This is the side wall of a robotic mower's chassis tub, and it carries one drive wheel. Measured from the axle (y rearward) and the ground (z up), the floor's underside runs through (-205, 150), (90, 150), (190, 250) and (577, 250); the deck's underside is at z = 468, and the tub ends at y = -205 and 577. At (0, 233) it takes a wheel bearing housing with an 89.7 mm spigot and six M10 screws on a 126 mm circle. A tail arm needs six M8 bolts at z = 446, from y = 260 at 58 mm pitch. A 22 mm grommet sits at (160, 440), an M12 brake release at (-170, 303) and an M6 earth screw at (-190, 384). The wheel puts up to 1,800 N on the wall, 171 mm outboard, and 400 N m of torque. It works wet; 600 are needed a year.

The wall has to hold a wheel that stands well outside it, and close the tub. The wheel's moment is 1,800 N × 0.171 m = 308 N m. On six screws at 63 mm radius, that pulls the worst one with 2 × 308 / (6 × 0.063) = 1,630 N, which is light for M10.

I make it from one flat 6 mm plate of S235, laser cut. S235 welds readily to the floor and deck, and one cut gives the outline and every hole from the same datum. The lower edge follows the floor's step, so the floor can be welded along its whole length.

The spigot hole is 90 mm and centres the housing; the screw holes are 11 mm, so they don't fight it. The arm's bolts get 9 mm holes. Only the earth hole is tapped. Outline corners have 3 mm radii, and the outline's edges are broken by 0.3 mm for the hands and the paint.

The model, in build123d:

```python
"""Chassis side."""

import math
from functools import cache
from build123d import *

EDGE_BREAK = 0.3  # cut edges that a hand meets are brushed to this, in the flat; edge=0 gives such a piece as the laser leaves it
WHEEL_R = 233
WALL_T = 6
FRONT_Y = -205
REAR_Y = 577
SUMP_Z, BAY_Z, STEP_Y = 150, 250, (90, 190)  # the floor steps up behind the drives
DECK_Z, DECK_T = 472, 4
WALL_Z = DECK_Z - DECK_T
HOOP_LEAD_AT = (160, 440)
LEAD_HOLE = 22
RELEASE_AT, EARTH_AT = (-170, 303), (-190, 384)  # y, z on the sides
CARRIER_CIRCLE = 126
CARRIER_SPIGOT = 90
ARM_BOLTS = [(260 + 58 * k, 446) for k in range(6)]
CLEAR = {3: 3.4, 4: 4.5, 5: 5.5, 6: 6.6, 8: 9, 10: 11, 12: 13.5, 16: 17.5}


def outline(points, radius=0, plane=Plane.XY):
    """A closed outline, its corners rounded."""
    if sum(a[0] * b[1] - a[1] * b[0] for a, b in zip(points, [*points[1:], points[0]])) < 0:
        points = points[::-1]
    with BuildSketch(plane) as sketch:
        Polygon(*points, align=None)
        if radius:
            fillet(sketch.vertices(), radius)
    return sketch.sketch


def circle(diameter, count, start=0):
    return [(diameter / 2 * math.cos(a), diameter / 2 * math.sin(a)) for a in (math.radians(start + 360 * k / count) for k in range(count))]


@cache
def make_chassis_side(edge=EDGE_BREAK):
    with BuildPart() as side:
        extrude(outline([(FRONT_Y, WALL_Z), (FRONT_Y, SUMP_Z), (STEP_Y[0], SUMP_Z), (STEP_Y[1], BAY_Z), (REAR_Y, BAY_Z), (REAR_Y, WALL_Z)], 3), WALL_T)
        if edge:
            chamfer(side.faces().filter_by(Plane.XY).edges(), edge)
        with Locations((0, WHEEL_R)):
            Hole(CARRIER_SPIGOT / 2)
            with Locations(*circle(CARRIER_CIRCLE, 6)):
                Hole(CLEAR[10] / 2)
        with Locations(*ARM_BOLTS):
            Hole(CLEAR[8] / 2)
        with Locations(HOOP_LEAD_AT):
            Hole(LEAD_HOLE / 2)
        with Locations(RELEASE_AT):
            Hole(12.5 / 2)
        with Locations(EARTH_AT):
            Hole(6 / 2)
    return side.part


result = make_chassis_side()
```
